A track's front idler is carried in a fork that slides fore and aft to tension the track. Please design the fork's side; there are two to a fork and four to a machine, 1200 a year.

Take the fork's rear plane as datum. A back plate stands against it on the front, 66 mm high, 6 mm thick and 56 mm wide, and the sides close its two ends. The idler's axle lies 90 mm forward of the datum and 40 mm above the back plate's lower edge. An M12 bolt with a 24 mm washer clamps the axle's end from outside.

Each side takes 2 kN, pushing rearward along the track. Round the axle, the track's inner bars run at 66 mm radius. The wheel has to drop in between the sides, which the bolts then draw together by 0.3 mm each. Stones, mud and salt.

The load is a straight push from axle to back plate, so a flat plate is enough. I laser cut it from 6 mm S235 and weld it along the back plate's end.

The rear edge is 66 mm high, the full height of the back plate, for the longest weld. From there the edges run in straight lines to a nose of 21 mm radius round the axle. That covers the 24 mm washer all round and stays well inside the bars at 66 mm. The bolt hole is 13 mm.

Across the hole, (42 - 13) x 6 = 174 mm² remains, so 2 kN gives 12 MPa. Strength would allow thinner plate, but 6 mm resists stones and sideways knocks, and over 90 mm it still springs the 0.3 mm that the bolts ask.

The plate is powder coated with the fork. Both faces are masked round the hole, 26 mm across, where the axle seats inside and the washer outside, since paint under a clamped joint creeps and lets the bolt go slack. That leaves about 1 mm of bare steel showing round the washer, which is sprayed with wax against the salt, inside and out, once the bolts are tight.

The part in OpenSCAD (millimetres):

```openscad
// Fork cheek. x runs through the plate from its middle, y to the rear, z up.
//
// The fork's rear plane is y = -400, and the back plate's lower edge is z = 150.

$fn = 96;

IDLER = [-490, 190];
FORK_BACK = -400;
FORK_T = 6;
FORK_LOW = 150;
FORK_HIGH = 216;

hole_d = 13;
eps = 0.01;

// The face inside a band that runs round the circles, each [centre, radius].
module band(circles) {
    hull()
        for (c = circles)
            translate(c[0]) circle(r = c[1]);
}

rotate([90, 0, 90])
    difference() {
        linear_extrude(height = FORK_T, center = true)
            band([
                [[FORK_BACK - 2, FORK_LOW + 2], 2],
                [[FORK_BACK - 2, FORK_HIGH - 2], 2],
                [IDLER, 21]
            ]);
        translate(IDLER)
            cylinder(d = hole_d, h = FORK_T + 2 * eps, center = true);
    }
```
